This floor carries the electrics of a tracked site robot. x runs from the centreline, y rearward from the body's front wall, in mm.

- Rests on uprights at x ±415 to ±440, y 840 to 860 and y 1700 to 1720; butts a plate at y 129.
- Body walls stand on it, their outsides at x ±710 and y 2930.
- A 750 square arm foot passes down at (0,1280).
- Screw rectangles, x by y:
  - M10: 584x456 at (-310,2260), 544x266 at (-310,2730)
  - M8: 324x136 at (330,700), 484x176 at (-330,700)
  - M6: 214x196 at (160,330), (-190,330), (-540,330); 104x226 at (490,320); 114x76 at (±525,2875)
  - M5: 84x26 at (-560,500)
- Single screws: M8 at x 165, y 2050, 2440, 2830; M6 at (630,2340), (630,2440), (490,2880), (60,2880), (610,2880).
- Grommet holes: 70 at (±160,490), (70,1850), (270,2731), (360,2731); 25 at (580,2390), (±635,2760).
- Heaviest unit 90 kg; mud and rain; 100 a year.

One flat plate can be the shelf for every unit and the top of the welded frame at once. It is S355, 15 mm thick, cut by laser, then drilled and tapped. That thickness gives the M10 holes 1.5 diameters of thread, so no unit needs a nut that someone must hold from below.

The outline is 1,424 wide and runs from y 129 to 2932. It stands 2 mm outside the walls at the sides and rear, so their lower edges have a footing.

The window is 790 square, which leaves 20 mm round the arm's foot. Its edges still lie 20 mm inside the side uprights and 25 mm inside the cross ones, so the plate is supported all round the hole. Its corners have a 60 mm radius.

The edges of rim and window are broken by 0.4 mm, because hands meet them and paint thins on a sharp edge.

The model, in CadQuery:

```python
"""Floor."""

import cadquery as cq

EDGE_BREAK = 0.4
FLOOR_T = 15
FLOOR_HALF = 712
FLOOR_END = 2932
MAST_Y = 104
MAST_T = 25
BULKHEAD_WAY = (70, 360)
FLOOR_WINDOW = 790
FLOOR_WAYS, WAY_D = [(-160, 490), (160, 490), (BULKHEAD_WAY[0], 1850), (360, 2731), (270, 2731)], 70  # cable ways
FLOOR_EARTHS = [(490, 2880), (60, 2880), (610, 2880)]
READER_SCREWS = 100
SCANNER_AT, SCANNER_WAY = (630, 2390), (580, 2390)
RACK_X = 200
RACK_FOOT = 70
RACK_FOOT_YS = (2050, 2440, 2830)


class Unit:
    def __init__(self, l, w, h, screw, sockets, at):
        self.l, self.w, self.h = l, w, h
        self.screw, self.sockets, self.at = screw, sockets, at


ARM_CONTROLLER = Unit(560, 480, 700, 10, [30] * 10 + [20, 14], [(-310, 2260)])
INVERTER = Unit(520, 290, 620, 10, [30] * 3, [(-310, 2730)])
DRIVE_CONTROLLER = Unit(190, 220, 75, 6, [22, 22, 38] + [14] * 5, [(160, 330), (-190, 330), (-540, 330)])
DRIVE_FUSES = Unit(80, 250, 90, 6, [22, 22, 14, 14, 22, 22, 30, 30], [(490, 320)])
VACUUM_PUMP = Unit(300, 160, 200, 8, [30] * 2, [(330, 700)])
VACUUM_TANK = Unit(460, 200, 215, 8, [30] * 2, [(-330, 700)])
TILT_SENSOR = Unit(60, 50, 28, 5, [12], [(-560, 500)])
SAFETY_SCANNER = Unit(90, 100, 45, 6, [16], [(525, 2875), (-525, 2875)])  # under the floor's rear corners
SCANNER_WAYS = [(635, 2760), (-635, 2760)]
FLOOR_UNITS = (ARM_CONTROLLER, INVERTER, DRIVE_CONTROLLER, DRIVE_FUSES, VACUUM_PUMP, VACUUM_TANK, TILT_SENSOR)
EAR = 24
ARM_Y = 1280
HOSE_WAY = 25
SIDES = (1, -1)


def corners(across, up, middle=(0, 0)):
    return [(middle[0] + a * across / 2, middle[1] + b * up / 2) for a in SIDES for b in SIDES]


def drilled(body, spots, d):
    """The floor with through holes of diameter d at the spots."""
    return body.cut(cq.Workplane("XY").pushPoints(spots).circle(d / 2).extrude(-FLOOR_T))


def unit_screws(unit, middle=(0, 0)):
    return corners(unit.l + EAR, unit.w - EAR, middle)


CHASSIS_Y = MAST_Y + MAST_T


def scanner_screws():
    return [(SCANNER_AT[0], SCANNER_AT[1] + way * READER_SCREWS / 2) for way in SIDES]


window = (
    cq.Workplane("XY", origin=(0, ARM_Y, 0))
    .rect(FLOOR_WINDOW, FLOOR_WINDOW)
    .extrude(-FLOOR_T)
    .edges("|Z")
    .fillet(60)
)
part = (
    cq.Workplane("XY", origin=(0, (CHASSIS_Y + FLOOR_END) / 2, 0))
    .rect(2 * FLOOR_HALF, FLOOR_END - CHASSIS_Y)
    .extrude(-FLOOR_T)
    .edges("|Z")
    .fillet(10)
    .cut(window)
    .faces("|Z")
    .edges()
    .chamfer(EDGE_BREAK)
)

part = drilled(part, FLOOR_WAYS, WAY_D)
part = drilled(part, [SCANNER_WAY, *SCANNER_WAYS], HOSE_WAY)
for unit in (*FLOOR_UNITS, SAFETY_SCANNER):
    part = drilled(part, [spot for middle in unit.at for spot in unit_screws(unit, middle)], unit.screw)
part = drilled(part, [(RACK_X - RACK_FOOT / 2, y) for y in RACK_FOOT_YS], 8)
part = drilled(part, scanner_screws() + FLOOR_EARTHS, 6)

result = part
```
